Rear half of a hand pipette's housing, 20,000 a year. Depths run back from the parting plane, heights up from the lower rim.
- Hangs on the forefinger. The thumb's 45 N push reacts up to 32 mm deep, near height 100.
- Front half: 25.4 mm wide at height 0, 34.4 at 119. Screw bosses at x ±10, height 22, and x ±12.3, height 100.5; a 1.4 mm frame web lies central at the upper pair. Screws: 2.2 × 13.
- A 22.2 mm sleeve slides through the lower end.
- Bracket plate, heights 30 to 31.5, 10.2 deep: pushes up with 50 N, shared with the front half. The bracket's tube, below the plate, is 14.4 mm across at height 22.
- Battery pad, 14 × 30 mm, centred at height 74, back face 14.1 deep: squeeze it 0.8 mm.
- Circuit board, heights 112 to 113, 16.3 deep; Micro-B socket centred at 114.4.
- Top cap: barbs at x ±14.9, 4.6 deep, upper faces at height 111.
- Wiped with ethanol.

One moulding has to close the housing, carry the finger and locate the parts inside. PC-ABS is tough enough, and injection moulding gives all of this in one shot with 1.4 mm walls.

- **Finger hook:** 14 mm wide at its root. At 25 mm depth it is about 2.9 mm thick; 45 N acting 7 mm further out gives 315 / 17 = 18.5 MPa. A slot from inside cores out the thick root.
- **Screws:** they enter from behind through 2.5 mm holes. Heads seat 4.7 and 3 mm deep, so over 8 mm of each screw reaches into the front half.
- **Alignment:** four pairs of tabs reach 1.2 mm into the front half. Lips overlap the upper side seams by as much, against drips.
- **Inside:** notched ribs trap the bracket plate, three ribs press the pad at 13.3 mm, and two forks steady the board beside the socket. Ledges catch the cap's barbs.
- **Mouth:** 22.6 mm, which leaves the sleeve 0.2 mm all round.

CAD program (FreeCAD, mm):

```python
"""Rear shell, upright, with its rear toward +Y. The parting plane is y = 0; the lower rim, height 0, lies at z = 87."""

import math

import FreeCAD as App
import Part
from FreeCAD import Vector

DRAFT = 0.6
BODY = [(87, 12.7, 15.3, 13, 1.1), (117, 13.9, 17.4, 14.6, 1.25), (146.5, 15.2, 19.2, 16, 1.4), (176, 16.5, 19.6, 17, 1.45), (206, 17.2, 19.6, 17.4, 1.45)]
BODY_LOW = BODY[0][0]
FRONT, REAR = -1, 1
WALL, RIB, MOUTH_R = 1.4, 1, 11.3
LAP = 1.2
LAP_T = 0.95
LAP_INSET = 1.15
LAP_Z = 133
TABS = [(10.8, 104), (12.1, 135), (13.1, 158), (14, 178)]
HOOK_W, HOOK_TIP, HOOK_CORE = 14, 37.5, 193.8
HOOK_BACK = [(15, 196.8), (26, 194.6), (34, 190), (38, 184.8)]
HOOK_BELLY = [(35.8, 183.6), (32, 187.8), (25, 192), (19.5, 191.4), (15, 186.5)]
CATCH_X = 14.5
CATCH_Z = 198
CLEAR_D = 2.5
BOSS_D = 4.6
SINK_D = 4.6
LOW_SCREW, TOP_SCREW = (10, 109, 4.7), (12.3, 187.5, 3)
THREAD_D = 14
PLATE_Z = 117
PLATE_T = 1.5
PLATE_R = 12
PLATE_Y = 10.2
COLLAR_TOP = 108
WEB = 1.4
BOARD_T = 1
CELL, CELL_Y, CELL_Z, FOAM, FOAM_SQUEEZE = (20, 8, 42), 3.1, 140, (14, 30, 3), 0.8
HEAD_Z = 199
HEAD_REAR = 16.3
USB_TAB = 9.2
USB_Z = 201.4
USB_PORT = (8.5, 3.4)


def union(shapes):
    return shapes[0].multiFuse(shapes[1:]).removeSplitter()


def spread(depth, draft=DRAFT):
    """How far a face with draft leans out over that depth."""
    return depth * math.tan(math.radians(draft))


def block(x, z, width, height, y, depth):
    """A block around x and z, from depth y toward the rear; it widens with the draft."""
    x1, x2 = x - width / 2, x + width / 2
    z1, z2 = z - height / 2, z + height / 2
    g = spread(depth)
    return Part.makeWedge(x1, y, z1, z1 - g, x1 - g, x2, y + depth, z2, z2 + g, x2 + g)


def cone(x, z, d, y, depth):
    """A round pin from depth y toward the rear; it widens with the draft."""
    return Part.makeCone(d / 2, d / 2 + spread(depth), depth, Vector(x, y, z), Vector(0, 1, 0))


def rounded(z, width, height, r, y):
    """The outline of a rounded rectangle at depth y, centred across."""
    a, b, k = width / 2, height / 2, r * (1 - math.sqrt(0.5))
    corners = [
        (a, b - r), (a - k, b - k), (a - r, b),
        (r - a, b), (k - a, b - k), (-a, b - r),
        (-a, r - b), (k - a, k - b), (r - a, -b),
        (a - r, -b), (a - k, k - b), (a, r - b),
    ]
    points = [Vector(i, y, z + j) for i, j in corners]
    edges = []
    for i in range(0, 12, 3):
        edges.append(Part.Arc(*points[i:i + 3]).toShape())
        edges.append(Part.makeLine(points[i + 2], points[(i + 3) % 12]))
    return Part.Wire(edges)


def port(z, width, height, r, y, depth):
    """A rounded opening from depth y toward the rear; it narrows with the draft."""
    g = spread(depth)
    return Part.makeLoft([rounded(z, width, height, r, y), rounded(z, width - 2 * g, height - 2 * g, r - g, y + depth)], True, True)


def spline_loop(first, second):
    """Two splines, end to start, with lines between them."""
    edges = []
    for points, following in ((first, second), (second, first)):
        curve = Part.BSplineCurve()
        curve.interpolate(points)
        edges += [curve.toShape(), Part.makeLine(points[-1], following[0])]
    return Part.Wire(edges)


def arch(z, half, depth, full):
    """Half of the housing's outline; it leans in from the parting for draft."""
    curve = Part.BezierCurve()
    curve.setPoles([
        Vector(half, 0, z),
        Vector(0.97 * half, full * depth, z),
        Vector(0, (8 - 4 * full) / 3 * depth, z),
        Vector(-0.97 * half, full * depth, z),
        Vector(-half, 0, z),
    ])
    return curve.toShape()


def section(row, inset, side):
    z, half, front, rear, full = row
    half -= inset
    depth = (front if side == FRONT else rear) - inset
    return Part.Wire([arch(z, half, side * depth, full), Part.makeLine(Vector(-half, 0, z), Vector(half, 0, z))])


def hull(side, inset=0):
    """The front or rear half of the housing as a solid, so far under its skin."""
    return Part.makeLoft([section(row, inset, side) for row in BODY], True, False, False, 8)


def side_lap():
    """The rear shell's lips along both side seams"""
    loops = []
    for y, draft in ((-LAP, 0), (6.9, 0.09)):
        outer = [Vector(half - LAP_INSET + draft, y, z) for z, half, *_ in BODY]
        inner = [Vector(half - LAP_INSET - LAP_T - draft, y, z) for z, half, *_ in BODY]
        loops.append(spline_loop(outer, inner[::-1]))
    lap = Part.makeLoft(loops, True, True)
    lap = lap.cut(Part.makeBox(60, 60, LAP_Z, Vector(-30, -30, 0)))
    return lap.fuse(lap.mirror(Vector(0, 0, 0), Vector(1, 0, 0)))


def half_shell():
    """A shell with its mouth for the sleeve, a cradle for the bracket's tube and two notched ribs for its plate."""
    ribs = union([
        block(0, LOW_SCREW[1], 2 * PLATE_R + 4, RIB, 2.6, 18),
        block(-5, PLATE_Z - 1, RIB, 14, PLATE_Y - 2.2, 12),
        block(5, PLATE_Z - 1, RIB, 14, PLATE_Y - 2.2, 12),
    ])
    ribs = ribs.cut(Part.makeBox(2 * PLATE_R, 2 * PLATE_Y + 0.2, PLATE_T + 0.2, Vector(-PLATE_R, -PLATE_Y - 0.1, PLATE_Z - 0.1)))
    ribs = ribs.cut(Part.makeCylinder(THREAD_D / 2 + 0.3, 10, Vector(0, 0, COLLAR_TOP)))
    ribs = ribs.common(hull(REAR, WALL / 2))

    shell = hull(REAR)
    low_edges = [e for e in shell.Edges if e.CenterOfMass.z < BODY_LOW + 0.1]
    shell = shell.makeFillet(1, [max(low_edges, key=lambda e: e.Length)])
    floor = Part.makeBox(60, 60, BODY_LOW + WALL, Vector(-30, -30, 0))
    shell = shell.cut(hull(REAR, WALL).cut(floor))
    shell = shell.cut(Part.makeCylinder(MOUTH_R, 2 * WALL + 1, Vector(0, 0, BODY_LOW - WALL - 0.5)))
    return shell.fuse(ribs).removeSplitter()


def screw_bosses(screw, y, d):
    """A pair of bosses from depth y out to the shell's wall."""
    x, z = screw[:2]
    return union([cone(-x, z, d, y, 20), cone(x, z, d, y, 20)]).common(hull(REAR, WALL / 3))


def screw_holes(screw, y, d, depth):
    """A pair of cored holes from depth y; they widen toward the rear."""
    x, z = screw[:2]
    return [cone(-x, z, d, y, depth), cone(x, z, d, y, depth)]


def cap_ledges():
    ledges = union([block(x, CATCH_Z + 0.85, 2, 1.2, LAP + 0.4, 12) for x in (-CATCH_X - 1, CATCH_X + 1)])
    return ledges.common(hull(REAR, WALL - 0.3))


back = [Vector(-HOOK_W, y, z) for y, z in HOOK_BACK]
belly = [Vector(-HOOK_W, y, z) for y, z in HOOK_BELLY]
hook = Part.Face(spline_loop(back, belly)).extrude(Vector(2 * HOOK_W, 0, 0))
plan = Part.Face(Part.makePolygon([
    Vector(HOOK_W / 2, 14, 180),
    Vector(HOOK_W / 2 - 1, HOOK_TIP, 180),
    Vector(1 - HOOK_W / 2, HOOK_TIP, 180),
    Vector(-HOOK_W / 2, 14, 180),
    Vector(HOOK_W / 2, 14, 180),
])).extrude(Vector(0, 0, 20))
plan = plan.makeFillet(4.5, [e for e in plan.Edges if e.CenterOfMass.y > HOOK_TIP - 0.1 and abs(e.CenterOfMass.x) > 1])
hook = hook.common(plan)
hook = hook.makeFillet(0.9, [e for e in hook.Edges if e.Length > 12 and abs(e.CenterOfMass.x) > HOOK_W / 4])
hook = hook.cut(hull(REAR, WALL / 2))

pad_y = CELL_Y + CELL[1] + FOAM[2] - FOAM_SQUEEZE
pad_ribs = union([block(x, CELL_Z + CELL[2] / 2, RIB, FOAM[1] + 2, pad_y, 8) for x in (-5, 0, 5)])
pad_ribs = pad_ribs.common(hull(REAR, WALL / 2))

# they reach into the front half and line up the rims
tabs = union([block(side * (x + 1), z, 2, RIB, -LAP, 12) for x, z in TABS for side in (-1, 1)])
tabs = tabs.common(hull(REAR, WALL / 2).fuse(hull(FRONT, WALL + 0.06)))

# they take the head board's rear edge beside the socket
fork_x = USB_TAB / 2 + 2.2
forks = union([block(x, HEAD_Z + BOARD_T / 2, RIB, 5.5, HEAD_REAR - 3.9, 6) for x in (-fork_x, fork_x)])
forks = forks.common(hull(REAR, WALL / 2))
forks = forks.cut(Part.makeBox(20, 2 * (HEAD_REAR - 1.9), BOARD_T + 0.6, Vector(-10, 1.9 - HEAD_REAR, HEAD_Z - 0.3)))

bezel_w, bezel_h, bezel_y = USB_PORT[0] + 3.4, USB_PORT[1] + 3.2, HEAD_REAR + 1.4
flare = spread(2.5, 5)
bezel = Part.makeLoft([
    rounded(USB_Z - 0.5, bezel_w + 2 * flare, bezel_h + 2 * flare, 1.5 + flare, bezel_y - 2.5),
    rounded(USB_Z - 0.5, bezel_w, bezel_h, 1.5, bezel_y),
], True, True)
bezel = bezel.cut(hull(REAR, WALL / 3))

shell = half_shell()
shell = shell.multiFuse([hook, pad_ribs, tabs, forks, bezel, cap_ledges()]).removeSplitter()
shell = shell.fuse(side_lap()).removeSplitter()
shell = shell.multiFuse([
    screw_bosses(LOW_SCREW, 0, BOSS_D),
    screw_bosses(LOW_SCREW, LOW_SCREW[2] - 1.3, SINK_D + 2),
    screw_bosses(TOP_SCREW, WEB / 2, SINK_D + 2),
]).removeSplitter()
for screw in (LOW_SCREW, TOP_SCREW):
    for hole in screw_holes(screw, 0, CLEAR_D, 6) + screw_holes(screw, screw[2], SINK_D, 20):
        shell = shell.cut(hole)
shell = shell.cut(port(USB_Z, *USB_PORT, 0.4, HEAD_REAR - 2, 6.5))  # for a USB Micro-B socket
shell = shell.cut(port(HOOK_CORE, HOOK_W - 4, 1.8, 0.6, HEAD_REAR - 2, 6.5))  # cores out the hook's root
# a blind recess for the board's tab
shell = shell.cut(Part.makeBox(USB_TAB + 0.6, 2, BOARD_T + 0.9, Vector(-USB_TAB / 2 - 0.3, HEAD_REAR - 1.7, HEAD_Z - 0.45)))

result = shell.removeSplitter()
Part.show(result)
```
